- An installer removes this lid to reach the mains terminals in the underside of a wall-hung cabinet.
- Datum: centreline x = 0, the wall, and the cabinet's flat underside; mm.
- Opening to close: x ±46.2, from 24.2 to 136 from the wall.
- Threads in the underside: M4 at x ±53, 30 and 137 from the wall. Toothed washers under the four screw heads bite through the lid's paint and earth it.
- Trunking 80 wide and 60 deep lies flat on the wall and butts against the underside. Five single cores, 15 apart and up to 11 thick, rise from it past the lid.
- Inside, the cores lean forward on a plastic trough. Its floor starts 32 from the wall at the underside and rises forward at 30°.
- Children live here: no 12.5 mm ball may pass beside the cores, and their insulation must not be cut.
- Dry indoor air; 3,000 a year.

The slot for the cores has two limits: 11 mm cores must pass and a 12.5 ball must not. A notch 75 wide, with its folded edge 56.8 from the wall, leaves 11.5 between that edge and the sloping trough. The notch also lies inside the 80 x 60 trunking, which therefore covers it from below.

The cores bend over this edge, and bare 0.8 sheet would cut their insulation. A hem turns it into a round of 1.2 radius. The hem is folded upward into the cabinet's opening, so the underside stays flat for the trunking. Reliefs 3.5 wide at both ends free it from the legs beside the notch.

The lid measures 120 x 122. It overlaps the opening by about 14 at the sides and 8 in front, and its legs reach back to the rear screws.

It carries no load but a push by hand, so DC01 of 0.8 serves, laser-cut, hemmed and powder-coated.

CAD program (FreeCAD, mm):

```python
"""Terminal hatch. The wall is y = 0 and the front lies toward -y; z = 0 is the lid's outer face, 0.8 below the cabinet's underside."""

import FreeCAD as App
import Part
from FreeCAD import Vector

COVER_T = 0.8
HATCH_W, HATCH_DEPTHS, HATCH_CORNER = 120, (22, 144), 4
HATCH_NOTCH_W, HATCH_NOTCH = 75, 58  # leaves the cores a slot under 12 wide, which no 12.5 ball passes
HEM_R, HEM_L, HEM_RELIEF = COVER_T / 2, 5, 3.5  # the cables pass a rounded edge
HATCH_SCREWS = [(s * 53, -depth) for depth in (137, 30) for s in (-1, 1)]
CLEAR = {3: 3.4, 4: 4.5, 5: 5.5, 8: 9}

HEM_W = HATCH_NOTCH_W - 2 * HEM_RELIEF


def hatch_blank():
    """The hatch's flat; between two reliefs the notch's edge is left for the hem."""
    x, notch_x, hem_x = HATCH_W / 2, HATCH_NOTCH_W / 2, HEM_W / 2
    top, bottom = -HATCH_DEPTHS[0], -HATCH_DEPTHS[1]
    edges = Part.makePolygon([
        Vector(-notch_x, -HATCH_NOTCH, 0),
        Vector(-notch_x, top, 0),
        Vector(-x, top, 0),
        Vector(-x, bottom, 0),
        Vector(x, bottom, 0),
        Vector(x, top, 0),
        Vector(notch_x, top, 0),
        Vector(notch_x, -HATCH_NOTCH, 0),
    ]).Edges
    relief_x = (notch_x + hem_x) / 2
    relief_y = -HATCH_NOTCH - HEM_RELIEF / 2
    edges += [
        Part.Arc(Vector(notch_x, -HATCH_NOTCH, 0), Vector(relief_x, relief_y, 0),
                 Vector(hem_x, -HATCH_NOTCH, 0)).toShape(),
        Part.makeLine(Vector(hem_x, -HATCH_NOTCH, 0), Vector(-hem_x, -HATCH_NOTCH, 0)),
        Part.Arc(Vector(-hem_x, -HATCH_NOTCH, 0), Vector(-relief_x, relief_y, 0),
                 Vector(-notch_x, -HATCH_NOTCH, 0)).toShape(),
    ]
    blank = Part.Face(Part.Wire(edges)).extrude(Vector(0, 0, COVER_T))

    # upright edges at the near and far ends
    corners = [e for e in blank.Edges
               if abs(e.CenterOfMass.z - COVER_T / 2) < 1e-4
               and min(abs(e.CenterOfMass.y + depth) for depth in HATCH_DEPTHS) < 1e-4]
    blank = blank.makeFillet(HATCH_CORNER, corners)

    holes = [Part.makeCylinder(CLEAR[4] / 2, COVER_T + 2, Vector(px, py, -1))
             for px, py in HATCH_SCREWS]
    return blank.cut(holes)


def hem_point(y, z):
    """A point of the hem's profile, from the centre of its bend."""
    return Vector(-HEM_W / 2, -HATCH_NOTCH + y, COVER_T + HEM_R + z)


outer_r = HEM_R + COVER_T
hem_edges = [
    Part.Arc(hem_point(0, -outer_r), hem_point(outer_r, 0), hem_point(0, outer_r)).toShape()
]
hem_edges += Part.makePolygon([
    hem_point(0, outer_r),
    hem_point(-HEM_L, outer_r),
    hem_point(-HEM_L, HEM_R),
    hem_point(0, HEM_R),
]).Edges
hem_edges += [
    Part.Arc(hem_point(0, HEM_R), hem_point(HEM_R, 0), hem_point(0, -HEM_R)).toShape(),
    Part.makeLine(hem_point(0, -HEM_R), hem_point(0, -outer_r)),
]
hem = Part.Face(Part.Wire(hem_edges)).extrude(Vector(HEM_W, 0, 0))

result = hatch_blank().fuse(hem).removeSplitter()
Part.show(result)
```
